The sprung drive wheel of a mobile robot slides on two upright shafts. This piece hangs the shafts under the chassis. Datum: the chassis sheet's underside is z = 0, the shafts stand in y = 0, and +y points outboard.

- Shafts: 16 mm, at x = ±60, tapped M8 in their upper ends. They must stay parallel, or the ball bushes bind.
- Springs: 42 mm outside diameter round each shaft, seated at z = −26.6; 160 N each at rest, 240 N at full travel.
- Chassis sheet, 3.4 mm: 9 mm holes at x = ±24 and ±72, and 6.3 mm dowel holes at x = ±48, all at y = 22. Screws enter from above.
- Nothing but the dowels may stand above z = 0.
- Peak traction and the wheel's overhang bend each shaft with up to 34 N m at its upper end.
- The module must come out downward and return to the same place.
- 200 a year.

Parallel shafts decide the process. Both sockets are bored in one setting of a milled 6061 block, which a welded bracket would not match without machining afterwards.

The block is 26.6 mm high, from the sheet to the spring seats. It reaches 82 mm along and 22 mm inboard, so the 42 mm springs sit fully on it with 1 mm to spare. Outboard it runs to 40 mm, to surround the row of screws.

Each socket is 16.02 mm wide and 16 mm deep. Taking 34 N m over that depth gives an edge pressure of 6 x 34,000 / (16 x 16²), about 50 MPa, which the alloy stands. An M8 screw pulls the shaft home through 5.8 mm of metal, its head sunk in a 4.8 mm counterbore below the sheet.

Four M8 threads run right through, so a 16 mm screw gets 12.6 mm of aluminium. Two 5.98 mm bores hold press-fit dowels for refitting.

The part in OpenSCAD (millimetres):

```openscad
// Top bracket. Its top, which bears under the chassis, lies on z = 0, and the guide shafts in y = 0.

$fn = 96;

WALL = 3; // of the plastic hood, which lies on the chassis sheet
HOOD_TOP = 248;
SHELL_T = 3.42;
SHELL_TOP = HOOD_TOP - WALL;
SHELL_UNDER = SHELL_TOP - SHELL_T;
GUIDE_X = 60; // guide shafts
GUIDE_Y = 170;
GUIDE_D = 16;
CARRIER_HALF = 82;
CARRIER_W = 44;
EAR_Z = [69, 125];
SPRING_FITTED = 90;
HANGER_Z = EAR_Z[1] + SPRING_FITTED; // underside of the top bracket
HANGER_Y = 192;
HANGER_SIDE = 210;
HANGER_SCREW_X = [24, 72];
HANGER_DOWEL_X = 48;
HANGER_SOCKET = 16;
HANGER_COUNTERBORE = [15, 4.8]; // diameter, depth
SOCKET_BORE = GUIDE_D + 0.02;
CLEAR_M8 = 9;
SCREW_BORE = 8;
DOWEL_BORE = 5.98;
MOUTH = 0.5;
CORNER_R = 6;
BOTH = [-1, 1];

height = SHELL_UNDER - HANGER_Z;
eps = 0.01;

// Bore down from z = 0
module drill(d, depth) {
    translate([0, 0, -depth])
        cylinder(d = d, h = depth + eps);
}

// Lead-in chamfer of a bore that goes down from z = 0
module mouth(d) {
    translate([0, 0, -MOUTH - eps])
        cylinder(r1 = d / 2 - eps, r2 = d / 2 + MOUTH + eps, h = MOUTH + 2 * eps);
}

module window(us, vs, r) {
    translate([us[0] + r, vs[0] + r])
        offset(r = r)
            square([us[1] - us[0] - 2 * r, vs[1] - vs[0] - 2 * r]);
}

module hanger_outline() {
    window([-CARRIER_HALF, CARRIER_HALF], [-CARRIER_W / 2, HANGER_SIDE - GUIDE_Y], CORNER_R);
}

// Guide shaft socket, from the underside up
module socket() {
    translate([0, 0, -height])
        mirror([0, 0, 1]) {
            drill(SOCKET_BORE, HANGER_SOCKET);
            drill(CLEAR_M8, height + eps);
            mouth(SOCKET_BORE);
        }
}

difference() {
    translate([0, 0, -height])
        linear_extrude(height)
            hanger_outline();

    for (way = BOTH) {
        translate([way * GUIDE_X, 0, 0]) {
            socket();
            drill(HANGER_COUNTERBORE[0], HANGER_COUNTERBORE[1]);
        }
        for (x = HANGER_SCREW_X)
            translate([way * x, HANGER_Y - GUIDE_Y, 0])
                drill(SCREW_BORE, height + eps);
        translate([way * HANGER_DOWEL_X, HANGER_Y - GUIDE_Y, 0])
            drill(DOWEL_BORE, height + eps);
    }
}
```
